- What the user holds when lifting a hot sample pan out of a dryer on a steel carrier.
- Datum: the free end of the carrier's strap, on its middle.
- The strap is stainless, 18 wide and 1.2 thick, with 5 mm holes at 6 and 22 mm from its end. At 33.7 mm it enters the instrument's front wall.
- Carrier, pan and a 200 g sample weigh 2.5 N, most of it 132 mm beyond the strap's end: a moment of about 0.3 N m between finger and thumb.
- The strap comes from a chamber at up to 165 °C; the grip must stay firm on it.
- Washed, and wiped with 70% ethanol, so no crevice should collect dirt.
- Held with dry or floury fingers; the user must feel where to press.

A pushed-on handle would leave a crevice and could work loose, so the grip is moulded round the strap. PA6 with 30% glass bears the warm metal and ethanol. The plastic runs through both 5 mm holes and locks itself there. It fills them both: even a 2 mm hole left through the grip in the middle of the front one would collect flour, and no need calls for it.

It is 4 mm thick, with 1.4 mm of plastic over each face of the strap and 2 mm beside it. The front is a disc 30 mm across for finger and thumb. A neck 22 mm wide runs back from it and ends 2.2 mm short of the instrument's wall. About 31 mm of strap is embedded, so the 0.3 N m spreads over a long seat.

Five grooves across the top, 0.5 mm deep, show the thumb its place and still leave 0.9 mm over the steel. The outer edges are rounded to 1.2 mm.

The model, in CadQuery:

```python
"""Grip. The datum, the middle of the strap's free end, lies at (0, -32, 130.6); the strap runs from it toward +Y, and +Z is up."""

import cadquery as cq

NOTCH_Z = 130
HANDLER_T, STRAP_W, GRIP_Y, GRIP_D, GRIP_T = 1.2, 18, -26, 30, 4


def make_strap():
    """The end of the handler's strap that lies in the grip."""
    y0 = GRIP_Y - 6
    strap = (
        cq.Workplane("XY", origin=(0, y0, NOTCH_Z))
        .box(STRAP_W, -y0, HANDLER_T, centered=(True, False, False))
    )
    holes = (
        cq.Workplane("XY", origin=(0, 0, NOTCH_Z))
        .pushPoints([(0, GRIP_Y), (0, GRIP_Y + 16)])
        .circle(5 / 2)
        .extrude(HANDLER_T)
    )
    return strap.cut(holes)  # key the grip


GRIP_Z = NOTCH_Z + HANDLER_T / 2

neck = (
    cq.Workplane("XY", origin=(0, GRIP_Y, GRIP_Z))
    .box(22, -0.5 - GRIP_Y, GRIP_T, centered=(True, False, True))
    .edges("|Z and >Y")
    .fillet(1.5)
)

grip = (
    cq.Workplane("XY", origin=(0, GRIP_Y, GRIP_Z))
    .cylinder(GRIP_T, GRIP_D / 2)
    .union(neck)
    .edges("|Z")
    .filter(lambda e: GRIP_Y + 1 < e.Center().y < -10)
    .fillet(4)
    .faces("<Z or >Z")
    .edges()
    .fillet(1.2)
)

for k, length in enumerate((12, 17, 20, 17, 12)):
    groove = (
        cq.Workplane("XY", origin=(0, GRIP_Y - 8 + 4 * k, GRIP_Z + GRIP_T / 2))
        .slot2D(length, 1.4)
        .extrude(-0.5)
    )
    grip = grip.cut(groove)

result = grip.cut(make_strap())
```
